Under the sloping bed of a board cutter, an aluminium rib (tube 40 wide, 20 high, 2 mm wall) spans 1,480 mm between the centres of two 40 mm wide rails and carries 0.08 N/mm across its length. Alone it sags more than 4 mm; with this part beneath it, the sag must stay under 0.6 mm, the part's own weight included. M6 bolts come down through the rib at 247 and 660 mm to each side of mid-span, and the part must fit between the rails' inner faces, 1,440 mm apart. Indoor use; 240 a year.

Stiffness decides this part, so steel is used: it is three times as stiff as the rib's aluminium. A stock square tube of 40 x 40 x 1.5 has I = (40⁴ - 37⁴) / 12 = 57,000 mm⁴. With the rib that gives EI of 1.3 x 10¹⁰ N mm². Under 0.10 N/mm, its own weight included, the sag is 5wL⁴ / 384EI = 0.48 mm.

It is sawn to 1,400 mm, which leaves 20 mm at each end for fitting between the rails. The bolts cross the full 40 mm, and tightening them would pull the 1.5 mm walls together. Each hole is therefore opened to 12.25 mm in the upper wall only. A 12 mm sleeve drops in there and stands on the lower wall, which has a 6.6 mm hole for the bolt. Powder coating follows drilling.

The part in FreeCAD (millimetres):

```python
"""Bed stiffener."""

import FreeCAD as App
import Part
from FreeCAD import Vector

CLEAR = {2.5: 2.9, 3: 3.4, 4: 4.5, 5: 5.5, 6: 6.6, 8: 9}
BUSH_D = {6: 12, 8: 14}
BUSH_PLAY = 0.25
MIDDLE = 760
RIB_BOLT_X = (MIDDLE - 247, MIDDLE + 247)
STIFFENER_L, STIFFENER_BOLT_X = 1400, (MIDDLE - 660, *RIB_BOLT_X, MIDDLE + 660)
TUBE = 40
TUBE_WALL = 1.5
TUBE_R = 3
UP = Vector(0, 0, 1)


def block(l, w, h, r):
    """A centred bar along X, with its long edges rounded."""
    box = Part.makeBox(l, w, h, Vector(-l / 2, -w / 2, -h / 2))
    return box.makeFillet(r, [e for e in box.Edges if abs(e.Length - l) < 1e-6])


def drill(solid, points, face, d, depth):
    """Holes into the face that looks along face."""
    return solid.cut([Part.makeCylinder(d / 2, depth, p, -face) for p in points])


def tube(w, h, l, wall=TUBE_WALL, r=TUBE_R):
    return block(l, w, h, r).cut(block(l, w - 2 * wall, h - 2 * wall, r - wall))


def bushed(solid, points, face, m, size):
    """Bolt holes across a tube; a sleeve goes in through the wall at face, and stands on the far one."""
    solid = drill(solid, points, face, CLEAR[m], size)
    return drill(solid, points, face, BUSH_D[m] + BUSH_PLAY, size / 2)


stiffener = tube(TUBE, TUBE, STIFFENER_L)
stiffener = bushed(stiffener, [Vector(x - MIDDLE, 0, TUBE / 2) for x in STIFFENER_BOLT_X], UP, 6, TUBE)

result = stiffener
Part.show(result)
```
